Signal conductor of a BNC vacuum feedthrough: a plug's pin enters its front, and a wire connector clamps on its rear. All positions are in mm from the jack's mouth.

- Plug pin 1.32 to 1.37, up to 5.2 deep: enters with 8.9 N at most, held with 0.56 N or more.
- Front end between 3.17 and 3.68, outside Ø2.06 to 2.21 behind the tip.
- Slides from the rear into an alumina tube: bore 2.8 from 3.5 to 10.5, then 2.6 to 28.5.
- From 16 to 20 the ceramic fills a Ø8.3 shield; the line there must stay above 40 ohm.
- Joined vacuum-tight in a metal washer, bore 2.5, from 28.5 to 30.5.
- Rear: Ø2.4 connector, 10 clear length, end no further than 48.
- Loads: 27 N push at the front, 20 N sideways at the rear end.
- 3 A; bakes at 450 °C.
- 2,000 a year.

A separate copper-alloy spring would soften in the bakes, so socket and pin are one piece of Kovar, turned on ground Ø2.4 rod and brazed into the washer.

The socket is drilled 1.4, larger than the plug's pin, and slit by wire EDM into two fingers. After brazing, their tips are closed by 4° to a throat of 1.1, so the plug's pin lies in the hollow of each finger. The slit is 11 mm long though the bore is only 5.5; the solid part gives about three quarters of the spring. I estimate 3.6 N a finger with a 1.37 pin, and 3.5 N to push it in at a friction of 0.17. Holding the smallest pin is close to the limit, so each socket is gauged.

A Ø2 neck, 4 mm long, lifts the line inside the ceramic from 30 to 44 ohm. At the rear, 13.25 mm stands bare; 20 N on its end bends it at 195 MPa, below the 345 MPa yield.

The part in CadQuery (millimetres):

```python
"""Centre pin. Conductor; the socket's tip is at z = 0. A plug's pin lies in the hollow of each finger
and spreads it 0.12, against 3.3 N."""

import cadquery as cq
from math import radians, sqrt, tan

PIN_D, PIN_END_AT, PIN_CHAMFER = 2.4, 43.75, 0.5
SOCKET_AT = 3.25
PIN_L = PIN_END_AT - SOCKET_AT
SOCKET_D, SOCKET_BORE, TIP_D = 2.15, 1.4, 1.9  # sized to the standard
SOCKET_L, SOCKET_DEPTH = 5.2, 5.5
LEAD_IN_D, LEAD_IN_ANGLE = 1.7, 20  # a dry plug pin enters with less than 8.9 N
LEAD_IN_L = (LEAD_IN_D - SOCKET_BORE) / 2 / tan(radians(LEAD_IN_ANGLE))
SLIT_W, SLIT_L = 0.5, 11  # parts the socket into two spring fingers
CLOSE_L, CLOSE_ANGLE = 2.5, 4  # the fingers' tips are bent in to a throat of 1.1
NECK_D = 2  # under the ceramic's collar, which fills the shield; lifts the line there to 44 ohm
COLLAR_AT, COLLAR_L = 16, 4


def finger_section(z, outside, bore):
    """The outline of one finger at height z, bent in towards the axis."""
    y = SLIT_W / 2
    x_out = sqrt((outside / 2) ** 2 - y ** 2)
    x_in = sqrt((bore / 2) ** 2 - y ** 2)
    return (
        cq.Workplane("XY", origin=(0, (z - CLOSE_L) * tan(radians(CLOSE_ANGLE)), z))
        .moveTo(x_out, y)
        .threePointArc((0, outside / 2), (-x_out, y))
        .lineTo(-x_in, y)
        .threePointArc((0, bore / 2), (x_in, y))
        .close()
        .val()
    )


pin = (
    cq.Workplane("XZ")
    .polyline([(SOCKET_BORE / 2, CLOSE_L), (SOCKET_D / 2, CLOSE_L), (SOCKET_D / 2, SOCKET_L),
               (PIN_D / 2, SOCKET_DEPTH), (PIN_D / 2, PIN_L), (0, PIN_L),
               (0, SOCKET_DEPTH), (SOCKET_BORE / 2, SOCKET_DEPTH)])
    .close()
    .revolve(360, (0, 0, 0), (0, 1, 0))
    .faces(">Z").edges().chamfer(PIN_CHAMFER)
)

neck = (
    cq.Workplane("XY", origin=(0, 0, COLLAR_AT - SOCKET_AT))
    .circle(PIN_D / 2)
    .circle(NECK_D / 2)
    .extrude(COLLAR_L)
)
slit = cq.Workplane("YZ").slot2D(2 * SLIT_L, SLIT_W, 90).extrude(PIN_D, both=True)
pin = pin.cut(neck).cut(slit)

sections = [
    finger_section(z, outside, bore)
    for z, outside, bore in ((0, TIP_D, LEAD_IN_D), (LEAD_IN_L, SOCKET_D, SOCKET_BORE),
                             (CLOSE_L, SOCKET_D, SOCKET_BORE))
]
finger = cq.Workplane(obj=cq.Solid.makeLoft(sections, True))

result = pin.union(finger).union(finger.mirror("XZ"))
```
